- Ends the left knee's travel in an exoskeleton drive, and clamps the output bearing's inner ring on its hub.
- Datum: knee axis; z = 0 on the bearing's face; angles in the thigh's frame, 90 degrees up, 0 backward.
- Bearing: inner ring from 70 to 78.9 mm, outer ring from 79 mm. The hub's journal ends 0.1 mm below z = 0; its boss is 42 mm across.
- From below, on 57 mm: six M5 screws (first at 90 degrees) and two M3 (0 and 180 degrees), which end in this part; a 3 mm dowel at -60 degrees.
- Housing: bore 81 mm. Its lug is 30 degrees wide, from z = 2.3 up, its flank flat from radius 34.5 to 38.3, then filleted. It stands at -90 degrees for a straight leg and moves toward 0 as the knee bends.
- Travel: 2 degrees over straight to 112 bent.
- A gear part lies at z = 7.
- Load: 85 N m at either stop.
- 100 a year.

At the stop the lug presses with 85 N m / 36.4 mm = 2.3 kN on 3.7 × 4.2 mm, or 150 MPa, and it strikes repeatedly. The ring also serves as the nut for eight screws in 6.5 mm of thickness. Both call for 42CrMo4, turned, milled, then hardened and tempered.

The lug travels 114 degrees and is 30 wide, so the cut-out spans 144 degrees, from -107 to 37. It goes in to radius 34. A 2.2 mm cutter radius relieves its inner corners; its outer edges, if left sharp at radius 39, would run 0.1 mm into the lug's fillets, and a hand-broken edge of 0.3 mm would still touch them. So the cutter takes them off at 0.8 mm × 45 degrees, which leaves 3.7 mm of flat flank to meet the lug.

The cut-out stops 2 mm above the bearing. That leaves a full flange, which clamps the inner ring all round.

Only a foot of 75 mm diameter and 0.3 mm height touches the bearing; it is ground. Above it the ring widens to 78 mm and stays clear of the outer ring. The dowel hole, 3.2 mm, lets the ring go on one way only.

The model, in CadQuery:

```python
"""Left knee stop ring."""

import math
import cadquery as cq

LEFT = 1
RANGE = {"hip": (-21, 108), "knee": (-2, 112)}  # from the straight leg
LEAD_IN = 0.5
OUTPUT_PCD = 57
OUTPUT_SCREWS = 6
HUB_COLLAR = 75
HUB_BOSS = 42
STOP_T = 6.5
STOP_OD = 78
STOP_ROOT = 34
STOP_FLANGE, STOP_RELIEF = 2, 0.3  # the full circle that lies on the bearing, under the cut-out
STOP_ANGLE = -90
STOP_HALF = 15
STOP_CORNER = 2.2
STOP_EDGE = 0.8  # taken off the cut-out's outer edges, to clear the fillets of the housing's lug
DOWEL_D = 3
DOWEL_PLAY = 0.2
HUB_DOWEL_ANGLE = -60


def polar(r, angle, centre=(0, 0)):
    return centre[0] + r * math.cos(math.radians(angle)), centre[1] + r * math.sin(math.radians(angle))


def bolt_circle(d, count, first=90):
    return [polar(d / 2, first + 360 * k / count) for k in range(count)]


HUB_DOWEL = polar(OUTPUT_PCD / 2, HUB_DOWEL_ANGLE)
RING_SCREWS = bolt_circle(OUTPUT_PCD, 2, 0)
joint = "knee"
side = LEFT

sense = -side if joint == "hip" else side
first, last = sorted(STOP_ANGLE + sense * angle for angle in RANGE[joint])
ends, bore = (first - STOP_HALF, last + STOP_HALF), HUB_BOSS + 2 * STOP_RELIEF

ring = (
    cq.Workplane("XZ")
    .polyline([
        (bore / 2, LEAD_IN),
        (bore / 2 + LEAD_IN, 0),
        (HUB_COLLAR / 2, 0),
        (HUB_COLLAR / 2, STOP_RELIEF),
        (STOP_OD / 2, STOP_RELIEF),
        (STOP_OD / 2, STOP_T),
        (bore / 2, STOP_T),
    ])
    .close()
    .revolve(360, (0, 0), (0, 1))
)

floor = cq.Workplane("XY", origin=(0, 0, STOP_FLANGE))
depth = STOP_T - STOP_FLANGE
cutter = (
    floor.polyline([(0, 0), *[polar(STOP_OD, angle) for angle in (ends[0], (first + last) / 2, ends[1])]])
    .close()
    .extrude(depth)
    .cut(floor.circle(STOP_ROOT).extrude(depth))
)
slot_start, slot_end = STOP_ROOT + STOP_RELIEF, STOP_OD / 2
for angle, inward in zip(ends, (90, -90)):  # the cutter runs on past the lug's corners
    middle = polar(STOP_CORNER, angle + inward, polar((slot_start + slot_end) / 2, angle))
    cutter = cutter.union(
        floor.pushPoints([middle])
        .slot2D(slot_end - slot_start + 2 * STOP_CORNER, 2 * STOP_CORNER, angle)
        .extrude(depth)
    )
    start = polar(STOP_OD / 2 - STOP_EDGE, angle)
    cutter = cutter.union(
        floor.polyline([start, *[polar(2 * STOP_EDGE, angle + lean, start) for lean in (-45, 45)]])
        .close()
        .extrude(depth)
    )

result = (
    ring.cut(cutter)
    .copyWorkplane(cq.Workplane("XY", origin=(0, 0, STOP_T)))
    .pushPoints(bolt_circle(OUTPUT_PCD, OUTPUT_SCREWS))
    .hole(5)
    .pushPoints(RING_SCREWS)
    .hole(3)
    .pushPoints([HUB_DOWEL])
    .hole(DOWEL_D + DOWEL_PLAY)
)
```
